This part guides a small hydraulic spool in a prosthetic knee and holds the ports that the spool covers. One per knee, 1000 knees a year.

Set z = 0 at the centre of the oil passage that feeds the valve.

The aluminium block has a 6.97 mm bore from z = -4.85 up to +8, where a solenoid plunger must find a flat seat. Below -4.85 the bore ends in a drill's shallow cone. The feed passage, 3 mm wide, enters this bore from one side at z = 0 with up to 150 bar. Opposite it a 4 mm sealing plug, set after the sleeve, ends 3 mm from the bore's axis. Oil leaves through a 4 mm hole below.

The spool is 3.97 mm in diameter. Shut, it covers z = -1.6 to +5.5. Open, its lower end stands at +0.9. The solenoid pulls with only 1.4 N, and with 0.85 N when it is warm and the battery low. The spring that shuts the spool takes 0.5 N of that, so friction must stay below 0.35 N. In swing about 60 ml/s must pass. Oil temperature runs from -20 to 90 °C.

The danger is side load. A single 1.6 mm port at 150 bar would press the spool against its bore with 15 × 2.0 = 30 N. At a friction of 0.1 that is 3 N, more than the solenoid pulls.

So the oil is led round first. A waist of 5.6 mm diameter, from z = -2.2 to +2.2, forms a ring channel, and clears the sealing plug by 0.2 mm. Two 1.6 mm holes drilled right through give four opposed ports, whose pushes cancel. Together they open 8 mm², so 60 ml/s pass at 7.5 m/s.

The sleeve is turned from brass C360, which cuts cleanly and runs well against a steel spool. Its bore is 4 mm, its outside 7 mm for a press fit in the block, and its length 13 mm, ending flush at +8 as the plunger's seat.

Under the waist 0.8 mm of wall remains. 150 bar from outside load it most at the bore, with 2 × 15 × 2.8² / (2.8² - 2²) = 61 MPa. At the ports' edges that rises about threefold, to 180 MPa. Half-hard C360 yields at about 310 MPa, so the sleeve is turned from that. A 0.4 mm chamfer leads it into the bore and clears the cone at the bottom.

The part in FreeCAD (millimetres):

```python
"""Valve sleeve. Its waist leads the oil round to four opposed ports, so that no pressure pushes the spool sideways.
The feed passage's centre, z = 0 in the brief, lies at z = 43 here."""

import math
import FreeCAD as App
import Part
from FreeCAD import Vector

LEAD = 0.4
PORT_Z = 43
SPOOL_D = 4
SLEEVE_D, SLEEVE_END, SLEEVE_WAIST, SLEEVE_GALLERY, SLEEVE_PORT = 7, 38, 5.6, 4.4, 1.6
PLUNGER_SEAT = 51
UP = Vector(0, 0, 1)


def section(points):
    """The half section of a turned piece, from its corners (radius, z)."""
    corners = [Vector(r, 0, z) for r, z in points]
    return Part.Face(Part.makePolygon(corners + corners[:1]))


SLEEVE = [(SPOOL_D / 2, SLEEVE_END), (SLEEVE_D / 2 - LEAD, SLEEVE_END), (SLEEVE_D / 2, SLEEVE_END + LEAD),
          (SLEEVE_D / 2, PORT_Z - SLEEVE_GALLERY / 2), (SLEEVE_WAIST / 2, PORT_Z - SLEEVE_GALLERY / 2),
          (SLEEVE_WAIST / 2, PORT_Z + SLEEVE_GALLERY / 2), (SLEEVE_D / 2, PORT_Z + SLEEVE_GALLERY / 2),
          (SLEEVE_D / 2, PLUNGER_SEAT), (SPOOL_D / 2 + 0.2, PLUNGER_SEAT), (SPOOL_D / 2, PLUNGER_SEAT - 0.2)]

sleeve = section(SLEEVE).revolve(Vector(0, 0, 0), UP, 360)
for turn in (45, 135):
    out = Vector(math.cos(math.radians(turn)), math.sin(math.radians(turn)), 0)
    start = Vector(0, 0, PORT_Z) + out * (SLEEVE_D / 2)
    sleeve = sleeve.cut(Part.makeCylinder(SLEEVE_PORT / 2, SLEEVE_D, start, out * -1))

result = sleeve
Part.show(result)
```
